This link pulls a bucket's floor door shut. It joins an upper pin, which slides up and down the end wall, to a rod under the door; the centres are 99.1 mm apart.

Distances are from the wall's outer face. At the top, a bail leg slides with its back 5 mm out, and the link must pass behind it. The upper pin is 7.75 mm thick and has a 90 degree countersunk head, 11 mm wide, on the wall side; the head must not touch the wall. At the bottom the rod is 8 mm thick, the door's edge is 4 mm out, and a washer sits at 10.8 mm. A band 3 mm thick runs along the foot of the wall. With the door open, its upper edge crosses the link's centre line 56 mm from the upper pin.

The pull is 52 N at proof load. The link swings at every dump, in wet grit. 120 a year.

The link has to start behind the bail and end outside the door, so it is cranked outward by 4.75 mm. The crank lies 39 to 53 mm below the upper pin and is finished where the open link's edge comes over the band.

I cast it in steel. Two eyes of different size, a boss and a tight crank would otherwise mean bending and welding a small bar.

The upper eye is 4 mm thick, with 0.3 mm to the wall and 0.75 mm to the bail. It is 20 mm across, because the countersink that swallows the pin's head takes 12.2 mm of it. The lower eye is 15 mm across and 5.5 mm thick, for a longer bearing on the rod. Bores are 8 and 8.3 mm.

The bar between is 9.5 x 4 mm. With 52 N acting 5.5 mm off its middle, it sees about 13 MPa at most. It flares into the eyes.

The part in FreeCAD (millimetres):

```python
"""Inner link. Along x from its upper eye, z out from the end. Its upper part lies behind the bail's leg."""

from math import atan2, cos, dist, radians, tan

import FreeCAD as App
import Part
from FreeCAD import Vector

HALF_L = 89
V_Z, SLOPE = 6, 23  # point and slope of the door seat
PLAY, SPAN_PLAY = 0.3, 0.75  # between faces that move; on each face of the castings that span the body
BORE = 8
LINK_PIN_Z = 105.5
SUNK_HEAD = 11  # of the link pin, behind the inner link
LINK_W, LINK_T, BOSS_T, LINK_EDGE, CRANK_R, FLARE_R = 9.5, 4, 5.5, 0.8, 6, 15
EYE_D, INNER_EYE_D = 15, 20
INNER_CRANK = (39, 53)
DOOR_HALF = 93
DOOR_T = 2
ROD_X, ROD_DROP = 36.5, 5.5
ROD_BORE = 8.3
LINK_LOW = DOOR_HALF - HALF_L + SPAN_PLAY + PLAY  # back of the links' lower eyes
COS, TAN = (f(radians(SLOPE)) for f in (cos, tan))
ROD_Z = V_Z + ROD_X * TAN - (DOOR_T + ROD_DROP) / COS
LINK_L = dist((0, LINK_PIN_Z), (ROD_X, ROD_Z))

back, crank = PLAY, INNER_CRANK

# The edge of a bent strip
shift = LINK_T / 2 * tan(atan2(LINK_LOW - back, crank[1] - crank[0]) / 2)
bends = [
    (crank[0] + shift, back, CRANK_R + LINK_T),
    (crank[1] + shift, LINK_LOW, CRANK_R),
    (crank[1] - shift, LINK_LOW + LINK_T, CRANK_R + LINK_T),
    (crank[0] - shift, back + LINK_T, CRANK_R),
]
corners = [(x, z) for x, z, r in bends]
points = (
    [(-INNER_EYE_D, back)]
    + corners[:2]
    + [(LINK_L + EYE_D, LINK_LOW), (LINK_L + EYE_D, LINK_LOW + LINK_T)]
    + corners[2:]
    + [(-INNER_EYE_D, back + LINK_T)]
)
profile = Part.makePolygon([Vector(x, INNER_EYE_D, z) for x, z in points + points[:1]])
strip = Part.Face(profile).extrude(Vector(0, -2 * INNER_EYE_D, 0))
for x, z, r in bends:
    corner = min(strip.Edges, key=lambda e: e.CenterOfMass.distanceToPoint(Vector(x, 0, z)))
    strip = strip.makeFillet(r, [corner])

# Outline with flared eyes, cut to the strip, its edges rounded
link = Part.makeBox(LINK_L, LINK_W, 2 * LINK_LOW, Vector(0, -LINK_W / 2, 0))
link = link.multiFuse([
    Part.makeCylinder(INNER_EYE_D / 2, 2 * LINK_LOW),
    Part.makeCylinder(EYE_D / 2 - PLAY, 2 * LINK_LOW, Vector(LINK_L, 0, 0)),
]).removeSplitter()
flares = [
    e for e in link.Edges
    if e.BoundBox.XLength < 0.01 and e.BoundBox.YLength < 0.01 and abs(e.CenterOfMass.y) > 1
]
link = link.makeFillet(FLARE_R, flares)
link = link.common(strip).removeSplitter()
# Only the edges across the strip and through its thickness have no length in x
link = link.makeFillet(LINK_EDGE, [e for e in link.Edges if e.BoundBox.XLength > 0.01])

# Lower eye
boss = Part.makeCylinder(EYE_D / 2, BOSS_T, Vector(LINK_L, 0, LINK_LOW))
link = link.fuse(boss).removeSplitter()
link = link.cut(Part.makeCylinder(ROD_BORE / 2, 3 * LINK_LOW, Vector(LINK_L, 0, 0)))

# Upper eye, sunk from behind
sunk_r = (SUNK_HEAD + 4 * PLAY) / 2
link = link.cut(Part.makeCylinder(BORE / 2, 2 * LINK_LOW))
link = link.cut(Part.makeCone(sunk_r, 0, sunk_r, Vector(0, 0, back)))

result = link
Part.show(result)
```
